- Lifts one or two microplates level out of a close nest, by gloved fingers.
- Datum: nest floor, z = 0, centre of the nest.
- Nest: 128.4 × 86.2 mm, 38 mm deep. Recesses in its end walls reach |x| = 65.8 over a width of 60 mm. Recesses in its long walls reach |y| = 44.6 from |x| = 25 to 65.
- Beyond each end recess, from |x| = 71.2, a crown on the bucket, 27 mm wide, rises to z = 43.
- Above the nest a closed lid leaves |x| = 65.9 and a height of 51 mm.
- Plate: 127.76 × 85.48 mm. It must lie centred and not slide off while carried. Stack 30 mm, 200 g.
- In the centrifuge the stack presses the tray flat on the floor at about 1,850 × g.
- Touched by spilt samples; ethanol, and autoclave at 121 °C.
- 3,000 a year.

The floor carries the load at speed, so the tray only has to lift 200 g and take little height. Sheet 0.8 mm thick does that: 5052-H32, which bends without cracking, laser cut, bent and anodised.

The base is 127.4 × 85.2 mm, 0.5 mm clear of the nest on each side. Two handles, 50 mm wide, rise in the end recesses to 50.5 mm, just under the lid. Each has a 26 × 9 mm slot from 38 to 47 mm, above the nest's edge. Fingertips enter it from inside, where 16 mm is free between the stack and the slot's top edge; outside, the crown covers the slot's lower 5 mm.

Four side tabs, 28 mm long and 7 mm high, stand in the long walls' recesses and keep the plate from sliding off. All bends have an inside radius of one thickness. The handles' bends start 63.9 mm from the middle and the plate's edge lies at 63.88 mm, so the bends themselves centre it. The free corners are rounded at 3 mm for gloves.

The model, in build123d:

```python
"""Tray. Its origin lies 29.5 mm above the nest's floor, which is at FLOOR_Z here and at z = 0 in the brief."""

from math import hypot
from build123d import *

FLOOR_Z = -29.5
TRAY_T, TRAY_L, TRAY_W, TRAY_R = 0.8, 127.4, 85.2, 3
EAR_X, EAR_W, EAR_Z, EAR_SLOT_W, EAR_SLOT_H, EAR_SLOT_Z = 64.7, 50, 21, 26, 9, 13
FENCE_X, FENCE_Y, FENCE_L, FENCE_H = 45, 43.55, 28, 7  # four side tabs; their bends and the handles' centre the SBS plate


def corners(sketch, x, y):
    """The vertices of a sketch at (+-x, +-y)."""
    return sketch.vertices().filter_by(lambda v: hypot(abs(v.X) - x, abs(v.Y) - y) < 0.01)


def bent_strip(inside, top, width):
    """A strip of the tray's sheet along x, with both ends bent up."""
    with BuildPart() as strip:
        with BuildSketch(Plane.XZ) as section:
            with Locations((0, FLOOR_Z)):
                Rectangle(2 * (inside + TRAY_T), top - FLOOR_Z, align=(Align.CENTER, Align.MIN))
            with Locations((0, FLOOR_Z + TRAY_T)):
                Rectangle(2 * inside, top - FLOOR_Z, align=(Align.CENTER, Align.MIN), mode=Mode.SUBTRACT)
            fillet(corners(section, inside + TRAY_T, -FLOOR_Z), 2 * TRAY_T)
            fillet(corners(section, inside, -FLOOR_Z - TRAY_T), TRAY_T)
        extrude(amount=width / 2, both=True)
        fillet(strip.edges().filter_by(Axis.X).group_by(Axis.Z)[-1], TRAY_R)
    return strip.part


with BuildPart() as tray:
    add(bent_strip(EAR_X, EAR_Z, EAR_W))
    with GridLocations(2 * FENCE_X, 0, 2, 1):
        add(bent_strip(FENCE_Y, FLOOR_Z + FENCE_H, FENCE_L), rotation=(0, 0, 90))
    with BuildSketch(Plane.XY.offset(FLOOR_Z)):
        RectangleRounded(TRAY_L, TRAY_W, TRAY_R)
    extrude(amount=TRAY_T)
    with BuildSketch(Plane.YZ), Locations((0, EAR_SLOT_Z)):
        SlotOverall(EAR_SLOT_W, EAR_SLOT_H)
    extrude(amount=2 * EAR_X, both=True, mode=Mode.SUBTRACT)

result = tray.part
```
